Friction ring for a motor's holding brake. One goes on each face of a turning steel disc, which is 2 mm thick and 119 mm across.

- Each face must hold at least 18 N m when pressed with 1,197 N.
- The steel plates that it rubs on are both whole between 76 and 119 mm in diameter, measured about the shaft's axis.
- Fixed posts stand round the disc, with their inner sides at 60 mm radius. Nothing may touch them in running.
- The brake mainly holds at standstill, with some emergency stops from speed. The air gap may grow by 0.3 mm over both linings together before the disc is replaced.
- The motor's inside gets hot, and friction must not fade.
- 6,000 rings a year.

For a given force, torque grows with radius, so the ring is narrow and lies as far out as the disc allows: 119 mm outside, 101 mm inside. Its mean radius is 55 mm. At a friction of 0.3 one face holds 0.3 x 1,197 x 0.055 = 19.8 N m. A ring that filled the whole face from 76 mm would have a mean radius of 48.8 mm and hold only 17.5 N m.

The narrow ring still has 3,110 mm², so the pressure is 0.38 MPa. The outside leaves 0.5 mm to the posts.

A phenolic friction compound keeps its grip when hot, and is pressed to shape in a shut mould. The thickness is 1.5 mm. Only about 0.15 mm a side wears away before the disc is changed, so plenty stays over the bond. Friction when hot has to be tested.

The model, in CadQuery:

```python
"""Brake lining."""

import cadquery as cq

LINING_T = 1.5
DISC_D, LINING_BORE = 119, 101  # the disc, and the ring flush with it, run 0.5 inside the posts

result = cq.Workplane("XY").circle(DISC_D / 2).circle(LINING_BORE / 2).extrude(LINING_T)
```
